- Passes a crank's push to two guide rods, 3,000 times a minute over 3 mm.
- Datum: the wrist pin's axis at mid stroke, at the rods' height.
- Connecting rod: its eye is 26 across and 20 thick, swings under 2 degrees, and comes from behind on a 12 x 32 hardened pin. The rod is as thick all along, and widens to 50 across at the crank, 52 behind.
- Guide rods: 52 to each side. Each has a 16 mm tail and a 25 mm shoulder in front; a sleeve behind clamps with 25 kN.
- Chamber: 69 to each side, 18 ahead, 22 below and 34 above, with 10 mm radii in its upright corners. A 3 mm dipstick hangs down to 20 above the datum, 11 ahead and 22 to the left. Behind, keep within 16 of the datum.
- Load: 2.7 kN, 5.2 kN at peak, in fluid grease.
- Built 120 times a year.

This is a short beam loaded in its middle and held 52 mm to each side, with a hole where it is stressed most.

1. C45 bright flat, 24 x 132 x 34 mm, sawn, milled and reamed. It leaves 3 mm at each side of the chamber.
2. A window of 42 x 20.4 mm lets the eye in, with 0.2 mm above and below it. The 6.8 mm walls that remain hold both ends of the pin, so it is not a cantilever.
3. At 5.2 kN the middle bends with 5,200 x 104 / 4 = 135 N m. Two walls 24 mm deep, less the 12 mm hole, have about 1,140 mm³: 118 MPa.
4. The pin's hole is 0.03 mm under size, so the pin is pressed in and only the eye turns.
5. The tails pass through 16 mm holes, and the flat faces take the 25 kN clamp. The window's corners have 4 mm radii, so its flats end 17 mm from the middle: at the back face the rod's edge swings out to 16.7 mm, and keeps its 0.2 mm there. With 5.5 mm radii the flats would end at 15.5 mm. The edge would have only 0.07 mm, and would ride on the radii before the eye met the flats.

The part in FreeCAD (millimetres):

```python
"""Crosshead."""

import FreeCAD as App
import Part
from FreeCAD import Vector

SIDES = (-1, 1)  # right, left
TIGHT = 0.03  # a seat is this much under the pin, bush or ring that is pressed into it
LEAD_IN = 0.8  # chamfer at the mouth of a milled bore
GUIDE_Y = 52
GUIDE_TAIL = 16
CROSSHEAD = (24, 132, 34)
WINDOW_HALF = 21
ROD_T = 20
WRIST_D = 12

X = Vector(1, 0, 0)
Z = Vector(0, 0, 1)


def holes(d, depth, points, way):
    """Holes that enter at these points, against the way that the face looks."""
    return [Part.makeCylinder(d / 2, depth, p, way * -1) for p in points]


def lead_ins(d, points, way):
    """Chamfers the mouths of bores at these points of the face that looks that way."""
    return [Part.makeCone(d / 2 + LEAD_IN, d / 2 - 1, LEAD_IN + 1, p, way * -1) for p in points]


def crosshead_window(length):
    half_height = ROD_T / 2 + 0.2  # the rod's edge swings out to 16.7, still on the flats
    window = Part.makeBox(length, 2 * WINDOW_HALF, 2 * half_height, Vector(-length / 2, -WINDOW_HALF, -half_height))
    return window.makeFillet(4, [e for e in window.Edges if e.BoundBox.XLength > length / 2])


long, wide, high = CROSSHEAD
tails = [Vector(long / 2, s * GUIDE_Y, 0) for s in SIDES]
wrist = [Vector(0, 0, high / 2)]

head = Part.makeBox(long, wide, high, Vector(-long / 2, -wide / 2, -high / 2))
head = head.cut(crosshead_window(2 * long))
for tool in (
    holes(GUIDE_TAIL, long, tails, X)
    + lead_ins(GUIDE_TAIL, tails, X)
    + holes(WRIST_D - TIGHT, high, wrist, Z)
    + lead_ins(WRIST_D - TIGHT, wrist, Z)
):
    head = head.cut(tool)

result = head.removeSplitter()
Part.show(result)
```
